A hand lever turns this shaft by 180° to lift the pressure block of a pump head. Distances run forward from the head's back.

- Block: aluminium, with a 16 mm bore from 15 to 55 mm.
- Cam: bore 10 mm, at 2–11.5 mm, 16 mm off centre. A 3 mm spring pin at 6.5 mm fixes it, along the cam's offset, which points 80° anticlockwise from the lever, seen from the front.
- Lever: 10 mm bar with an M8 end, at 40.5 mm. Its shoulder seats 6 mm from the shaft's axis. The block is slotted for it from 35 to 50 mm.
- The open head must stay open by itself; an O-ring 11 × 3 is available for this, at 28 mm.
- Loads: 400 N from the cam; 80 N by hand at 102 mm.
- Wiped with ethanol, greased. Needed: 200 a year.

The hand can put 80 × 102 = 8.2 N·m into this shaft, and all of it must reach the cam.

- **Body:** 15.94 mm, a running fit in the 16 mm bore, ending at 54 mm inside the block.
- **Spigot:** 9.96 mm for the cam. A 3 mm cross hole takes the pin. There the twist gives about 8,160 / (π × 9.96³ / 16 − 3 × 9.96² / 6) = 57 MPa.
- **Lever seat:** a flat, 6 mm from the axis and 11 mm long, gives the lever's shoulder a square face. The M8 thread runs right through, so the tap needs no blind end.
- **Ring groove:** 11.3 mm across and 3.8 mm wide. It leaves 2.35 mm for a 3 mm cord, which is squeezed by a fifth and drags on the bore.

I choose 17-4PH bar, aged as bought: stainless, with a strong thread for the lever. The shaft is turned and grooved on the bar, then the flat is milled and the holes are drilled and tapped.

The model, in build123d:

```python
"""Camshaft."""

from build123d import *

CAM_Z = (2, 11.5)
PAST_CENTRE = 3
CAMSHAFT_D = 16
LEVER_RISE = 7
SLOT_Z = (35, 50)
LEVER_Z = 40.5
LEVER_D = 10
LEVER_SEAT = 6
RING_Z = 28
RING_GROOVE = (11.3, 3.8)
CAM_BORE, CAMSHAFT_END, CAM_SET, CAM_PIN = 10, 54, Rot(Z=-PAST_CENTRE - LEVER_RISE), Location((0, 0, 6.5), (-90, 0, 0))
CUT = Mode.SUBTRACT
ON_FLOOR = (Align.CENTER, Align.CENTER, Align.MIN)


def turned(*profile):
    """A solid of revolution about z, through (diameter, z)."""
    with BuildPart(mode=Mode.PRIVATE) as body:
        with BuildSketch(Plane.XZ):
            Polygon(*[(d / 2, z) for d, z in profile], align=None)
        revolve(axis=Axis.Z)
    return body.part


def bore(d, start, end, places=((0, 0),), plane=Plane.XY):
    """Flat-bottomed or through holes along the plane's z, in the piece being built."""
    with Locations(*[plane.location * Pos(x, y, (start + end) / 2) for x, y in places]):
        Cylinder(d / 2, abs(end - start), mode=CUT)


def block(size, *places, mode=Mode.ADD):
    """Boxes that stand on the places, in the piece being built."""
    with Locations(*places):
        Box(*size, align=ON_FLOOR, mode=mode)


d, spigot, (root, wide) = CAMSHAFT_D - 0.06, CAM_BORE - 0.04, RING_GROOVE
with BuildPart() as shaft:
    add(turned((0, CAM_Z[0]), (spigot - 1, CAM_Z[0]), (spigot, CAM_Z[0] + 0.5), (spigot, CAM_Z[1]), (d, CAM_Z[1]),
               (d, RING_Z - wide / 2), (root, RING_Z - wide / 2), (root, RING_Z + wide / 2), (d, RING_Z + wide / 2),
               (d, CAMSHAFT_END - 0.5), (d - 1, CAMSHAFT_END), (0, CAMSHAFT_END)))
    block((10, 20, LEVER_D + 1), (LEVER_SEAT + 5, 0, SLOT_Z[0]), mode=CUT)
    bore(8, -d, d, [(0, LEVER_Z)], Plane.YZ)
    bore(3, -d, d, plane=Plane(CAM_SET * CAM_PIN))

result = shaft.part
```
